An air gripper needs this light housing, 2,000 a year, as cylinder and jaw guide. Its mounting face, the datum for heights, takes a 42 × 2 mm spigot and, on a 53 mm circle, M5 screws (from behind under three jaws at 120°, from the front between them) and opposite 4 mm dowels, 22.5° from a front screw. A 41.9 mm cap fills 4 to 8, with a circlip. Next comes a 40 mm piston, 12 tall with a 25 × 3.5 mm hollow, stroke 5.5; its 12 mm shank passes a U-cup to a 15 mm cam hub. The jaws, undersides at 32, have 16 × 6.9 mm flanges and 8 mm stems, and tip with 7 N m. A 30 × 1.21 mm plate lies flush at 44, held by three M3 × 6 countersunk screws on a 22 mm circle, between the jaws. Air at 0.6 MPa enters by two M5 fittings; slide-in switches, 6.2 mm wide, need 5 mm mouths.

The switches need undercut grooves along the whole side, so the stock is a 6061-T6 extrusion, 62 mm across, that already has four of them. It is sawn to 44 mm, turned, milled and hard anodised, which gives piston and jaws a hard surface without liners.

The bore leaves 3 mm of wall behind each switch groove; at 0.6 MPa the hoop stress there is 0.6 × 20 / 3 = 4 MPa. The circlip groove leaves only 0.7 mm, but it lies outside the cap's seal. A 23 mm boss holds the rod seal and stops the piston. The well round it is 39 mm across, so the milling cutter keeps off the turned bore.

The T-slots run out through the rim, so the jaws slide in from outside. Their shoulders are 5 mm thick, less under the rim's bevel and the plate's recess. The middle of each floor is sunk 0.4 mm for grease. Screw heads sit in counterbores 9 mm deep. Air enters through 1 mm passages behind the M5 threads.

The part in CadQuery (millimetres):

```python
"""Body."""

import math
import cadquery as cq

ANODISE_UM = 25
NICKEL_UM = 5
ANODISE = ANODISE_UM / 1000  # half of the layer grows outward
NICKEL = 2 * NICKEL_UM / 1000
BODY_D = 62
BODY_H = 44
FACE_BEVEL = 3.6  # width of the broad chamfer round the jaw face
FACE_BEVEL_ANGLE = 25
EDGE = 0.3  # broken edges and lead-ins
FACE_EDGE = 0.2  # round the counterbores and the plate's recess
JAW_ANGLES = (0, 120, 240)
BOLT_ANGLES = (60, 180, 300)
SWITCH_ANGLES = (40, 80, 280, 320)
SWITCH_MOUTH = 5  # the groove of D-Y59 and D-Y7 cylinder switches
SWITCH_W = 6.4  # the switches are 6.2 wide; the extrusion strays by 0.15, and is anodised
SWITCH_FLOOR_R = 23
SWITCH_SHOULDER_R = 26.2
SWITCH_CORNER = 0.2
BOLT_CIRCLE = 53
BOLT_HOLE = 5.5
BOLT_SEAT_D = 9.5
BOLT_SEAT_DEPTH = 9
COARSE_PITCH = {3: 0.5, 4: 0.7, 5: 0.8}
DRILL_POINT = 140
MOUNT_THREAD = (5, 10, 12.5)  # diameter, thread depth, drilled depth
DOWEL_D = 4  # H9 hole and slot for ISO 2338 pins
DOWEL_DEPTH = 4
DOWEL_CORE, DOWEL_DRILLED = 3.8, 4.6  # drilled before reaming
DOWEL_SLOT_L = 6
DOWEL_ANGLE = 157.5  # the slot lies opposite
OPEN_PORT = (200, 9)  # angle, height
CLOSE_PORT = (160, 26)
PORT_FACE_D = 9.5
PORT_FACE_R = 30
PORT_THREAD = (5, 6, 7.3)
PASSAGE_D = 1
BORE = 40
STROKE = 5.5  # leaves 4 at each jaw, after the wedge's lost motion and the tolerances
RECESS_D = 42  # H9 centring recess, 2 deep to the circlip, which also seats the cap
CAP_Z = 4
CAP_T = 4
CIRCLIP_GROOVE_D = 44.65  # DIN 472, 42 x 1.75: 44.5 H12 once anodised; the lip is shorter than the standard's, and bears ten times the cap's load
CIRCLIP_GROOVE_W = 1.95  # 1.85 H13 once anodised, which leaves cap and ring 0.15 of end play
SEAL_LEAD = 0.5  # length of the 30 degree lead-ins that seals pass
SEAL_LEAD_R = SEAL_LEAD * math.tan(math.radians(30))
BORE_LEAD = 0.9  # opens wider than the piston seal
BORE_LEAD_R = BORE_LEAD * SEAL_LEAD_R / SEAL_LEAD
WELL_D = BORE - 1  # the milled well round the boss keeps off the turned bore; the piston's seal and land stop short of it
BOSS_D = 23
BOSS_H = 5
BOSS_MOUTH_D = 12.6  # lets the air reach the rod seal
ROD_D = 12
ROD_SEAL_GROOVE_D = 16
ROD_SEAL_DEPTH = 1.6  # from the boss's lower end to the groove
SEAL_GROOVE_W = 3.15  # rod and piston seals
CHAMBER_D = 16  # room for the cam's hub
PISTON_Z = CAP_Z + CAP_T
PISTON_H = 12
HOLLOW_DEPTH = 3.5
BOSS_Z = PISTON_Z + PISTON_H - HOLLOW_DEPTH + STROKE  # the boss ends the opening stroke
WALL_Z = BOSS_Z + BOSS_H
ROD_SEAL_Z = BOSS_Z + ROD_SEAL_DEPTH
JAW_W = 7.97  # 8 h9 once plated, for the fingers
SLIDE_PLAY = 0.06  # in width and in height, once anodised and plated
SLIDE_GAP = SLIDE_PLAY + ANODISE + NICKEL
SLOT_Z = 32
SLOT_W = JAW_W + SLIDE_GAP
SLOT_FLANGE_W, SLOT_FLANGE_H = 16.2, 7
SLOT_RELIEF = 0.4  # the middle of the floor is sunk and holds grease; the jaw bears on two lands
SLOT_END_R = 10.5  # centre of the flange slot's round end
CHAMBER_Z = SLOT_Z - SLOT_RELIEF
PLATE_T = 1.21
PLATE_RECESS_D = 30.6
PLATE_Z = BODY_H - PLATE_T
SCREW_CIRCLE = 22
SCREW_D = 3
SCREW_THREAD = (SCREW_D, 5.8, 6.8)
SCREW_MOUTH = 3.8  # clears the head's cone


def polar(r, angle, z=0):
    return (r * math.cos(math.radians(angle)), r * math.sin(math.radians(angle)), z)


def turned(*points):
    """A closed outline of (radius, height) points, revolved about Z."""
    return cq.Workplane("XZ").polyline(points).close().revolve(360, (0, 0, 0), (0, 1, 0))


def point_length(d):
    return d / 2 / math.tan(math.radians(DRILL_POINT / 2))


def blind_hole(d, depth, core, drilled, mouth):
    """The room of a tapped or reamed hole that goes down from z = 0: countersink, full size, drilled end and point."""
    return turned((0, 0), (mouth / 2, 0), (d / 2, (d - mouth) / 2), (d / 2, -depth), (core / 2, -depth),
                  (core / 2, -drilled), (0, -drilled - point_length(core)))


def tapped_hole(d, depth, drilled, mouth=None):
    return blind_hole(d, depth, d - COARSE_PITCH[d], drilled, mouth or d + EDGE)


def countersink(d):
    """The room of a 90 degree countersink that goes down from z = 0."""
    return turned((0, 0), (d / 2, 0), (0, -d / 2))


def upward(tool):
    """Turns a hole's room over, to go up from z = 0."""
    return tool.rotate((0, 0, 0), (1, 0, 0), 180)


def body_section():
    """The extruded section."""
    lip_r = SWITCH_SHOULDER_R + (SWITCH_W - SWITCH_MOUTH) / 2
    side = [(SWITCH_FLOOR_R, SWITCH_W / 2), (SWITCH_SHOULDER_R, SWITCH_W / 2), (lip_r, SWITCH_MOUTH / 2), (BODY_D, SWITCH_MOUTH / 2)]
    groove = cq.Workplane("XY").polyline([(x, -y) for x, y in side] + side[::-1]).close().extrude(BODY_H)
    section = cq.Workplane("XY").circle(BODY_D / 2).extrude(BODY_H)
    for angle in SWITCH_ANGLES:
        section = section.cut(groove.rotate((0, 0, 0), (0, 0, 1), angle))
    return section.edges("|Z").filter(lambda e: abs(e.Center().y) > 1).fillet(SWITCH_CORNER)


r, bevel_drop = BODY_D / 2, FACE_BEVEL * math.tan(math.radians(FACE_BEVEL_ANGLE))
circlip_z, seal_end = CAP_Z - CIRCLIP_GROOVE_W, ROD_SEAL_Z + SEAL_GROOVE_W
body = (
    body_section()
    .cut(turned((r - FACE_BEVEL, BODY_H), (r + FACE_BEVEL, BODY_H - 2 * bevel_drop), (r + FACE_BEVEL, BODY_H)))
    .cut(turned((r - EDGE, 0), (r + EDGE, 2 * EDGE), (r + EDGE, 0)))
)

# Recess, circlip groove, bore, well, boss with the rod seal's groove, rod guide, cam chamber and plate recess
body = body.cut(turned(
    (0, 0), (RECESS_D / 2 + SEAL_LEAD_R, 0), (RECESS_D / 2, SEAL_LEAD), (RECESS_D / 2, circlip_z),
    (CIRCLIP_GROOVE_D / 2, circlip_z), (CIRCLIP_GROOVE_D / 2, CAP_Z), (RECESS_D / 2 + SEAL_LEAD_R, CAP_Z), (RECESS_D / 2, CAP_Z + SEAL_LEAD),
    (RECESS_D / 2, PISTON_Z), (BORE / 2 + BORE_LEAD_R, PISTON_Z), (BORE / 2, PISTON_Z + BORE_LEAD), (BORE / 2, BOSS_Z - BORE_LEAD),
    (WELL_D / 2, BOSS_Z), (WELL_D / 2, WALL_Z), (BOSS_D / 2, WALL_Z), (BOSS_D / 2, BOSS_Z),
    (BOSS_MOUTH_D / 2 + EDGE, BOSS_Z), (BOSS_MOUTH_D / 2, BOSS_Z + EDGE),
    (BOSS_MOUTH_D / 2, ROD_SEAL_Z), (ROD_SEAL_GROOVE_D / 2, ROD_SEAL_Z), (ROD_SEAL_GROOVE_D / 2, seal_end), (ROD_D / 2, seal_end),
    (ROD_D / 2, CHAMBER_Z - EDGE), (ROD_D / 2 + EDGE, CHAMBER_Z), (CHAMBER_D / 2, CHAMBER_Z),
    (CHAMBER_D / 2, PLATE_Z - EDGE), (CHAMBER_D / 2 + EDGE, PLATE_Z), (PLATE_RECESS_D / 2, PLATE_Z),
    (PLATE_RECESS_D / 2, BODY_H - FACE_EDGE), (PLATE_RECESS_D / 2 + FACE_EDGE, BODY_H), (0, BODY_H)))

# T-slots
stem = cq.Workplane("XY", origin=(0, 0, CHAMBER_Z)).box(BODY_D, SLOT_W, BODY_H, centered=(False, True, False))
flange = (
    cq.Workplane("XY", origin=(SLOT_END_R + r / 2, 0, SLOT_Z))
    .slot2D(r + SLOT_FLANGE_W, SLOT_FLANGE_W)
    .extrude(SLOT_FLANGE_H)
)
shoulder_edges = (  # the shoulders' broken edges clear the stem's root
    cq.Workplane("YZ")
    .pushPoints([(side * SLOT_W / 2, SLOT_Z + SLOT_FLANGE_H) for side in (-1, 1)])
    .polygon(4, 2 * EDGE)
    .extrude(r)
)
t_slot = stem.union(flange).union(shoulder_edges)
for angle in JAW_ANGLES:
    body = body.cut(t_slot.rotate((0, 0, 0), (0, 0, 1), angle))

# Through holes, whose counterbores run out through the rim
body = body.cut(
    cq.Workplane("XY", origin=(0, 0, BODY_H))
    .polarArray(BOLT_CIRCLE / 2 + BOLT_SEAT_D / 2, BOLT_ANGLES[0], 360, len(BOLT_ANGLES))
    .slot2D(2 * BOLT_SEAT_D, BOLT_SEAT_D)
    .extrude(-BOLT_SEAT_DEPTH)
)
seat_edge = countersink(BOLT_SEAT_D + 2 * FACE_EDGE)
bolt_hole = (
    cq.Workplane("XY")
    .circle(BOLT_HOLE / 2)
    .extrude(BODY_H)
    .union(upward(countersink(BOLT_HOLE + 2 * EDGE)))
)
screw_hole = tapped_hole(*SCREW_THREAD, SCREW_MOUTH)
for angle in BOLT_ANGLES:
    body = (
        body.cut(seat_edge.translate(polar(BOLT_CIRCLE / 2, angle, BODY_H)))
        .cut(bolt_hole.translate(polar(BOLT_CIRCLE / 2, angle)))
        .cut(screw_hole.translate(polar(SCREW_CIRCLE / 2, angle, PLATE_Z)))
    )

# Tapped holes, dowel hole and dowel slot of the mounting face
mount_hole = upward(tapped_hole(*MOUNT_THREAD))
for angle in JAW_ANGLES:
    body = body.cut(mount_hole.translate(polar(BOLT_CIRCLE / 2, angle)))
dowel_hole = upward(blind_hole(DOWEL_D, DOWEL_DEPTH, DOWEL_CORE, DOWEL_DRILLED, DOWEL_D + 2 * EDGE))
dowel_slot = (
    cq.Workplane("XY")
    .center(BOLT_CIRCLE / 2, 0)
    .slot2D(DOWEL_SLOT_L, DOWEL_D)
    .extrude(DOWEL_DEPTH)
    .rotate((0, 0, 0), (0, 0, 1), DOWEL_ANGLE + 180)
)
body = body.cut(dowel_hole.translate(polar(BOLT_CIRCLE / 2, DOWEL_ANGLE))).cut(dowel_slot)

# Ports
port = (
    cq.Workplane("XY")
    .circle(PORT_FACE_D / 2)
    .extrude(r - PORT_FACE_R + EDGE)
    .union(tapped_hole(*PORT_THREAD))
    .union(cq.Workplane("XY").circle(PASSAGE_D / 2).extrude(-(PORT_FACE_R - WELL_D / 2 + EDGE)))
    .rotate((0, 0, 0), (0, 1, 0), 90)
)
for angle, z in (OPEN_PORT, CLOSE_PORT):
    body = body.cut(port.translate((PORT_FACE_R, 0, z)).rotate((0, 0, 0), (0, 0, 1), angle))

result = body
```
